Two of these hold up the 17.5 kg battery of a warehouse robot and let it slide out lengthwise for service; 2,000 are needed a year. Measured from the centre of the chassis's 8 mm steel base, on its top face, each stands along y = ±75 mm over two slots of 20.2 × 6.2 mm at x = ±70, between steel end walls at x = ±115, and the battery, 200 mm wide, must ride 25 mm up, level with a shelf outside one wall. Allow 170 N on each, which is half the battery's weight doubled for bumps.

The battery needs two straight edges at a set height and nothing more, so each rail is a strip of 6 mm S235 standing on edge. Laser cutting sets the 25 mm height directly and needs no tool.

The strip runs the full 230 mm between the end walls, so the battery is carried as soon as it passes the wall. Over the 225 mm or so that it covers, 170 N on a 6 mm edge is only 0.13 MPa.

Two tabs, 20 mm wide, drop into the base's slots with 0.1 mm of play a side and hold the rail upright and parallel for welding. They are 7 mm deep, so they end 1 mm inside the base's underside.

CAD program (FreeCAD, mm):

```python
"""Battery rail. z = 0 is the ground, 51 below the base's top face; y = 0 is the middle of the rail's own thickness."""

import FreeCAD as App
import Part
from FreeCAD import Vector

FLOOR_Z = 43
FLOOR_T = 8
FLOOR_TOP = FLOOR_Z + FLOOR_T
HEAVY_T = 6
BAY_X = 115
TENON = 20
FLOOR_TENON_X = 70
CASTOR_H = 70
CASTOR_SHELF_TOP = CASTOR_H + HEAVY_T


def span(size, middle=0):
    return middle - size / 2, middle + size / 2


def block(x, y, z):
    return Part.makeBox(x[1] - x[0], y[1] - y[0], z[1] - z[0], Vector(x[0], y[0], z[0]))


def floor_tenons(places, y):
    return [block(span(TENON, x), y, (FLOOR_Z + 1, FLOOR_TOP)) for x in places]


rail = block(span(2 * BAY_X), span(HEAVY_T), (FLOOR_TOP, CASTOR_SHELF_TOP))
rail = rail.multiFuse(floor_tenons(span(2 * FLOOR_TENON_X), span(HEAVY_T))).removeSplitter()

result = rail
Part.show(result)
```
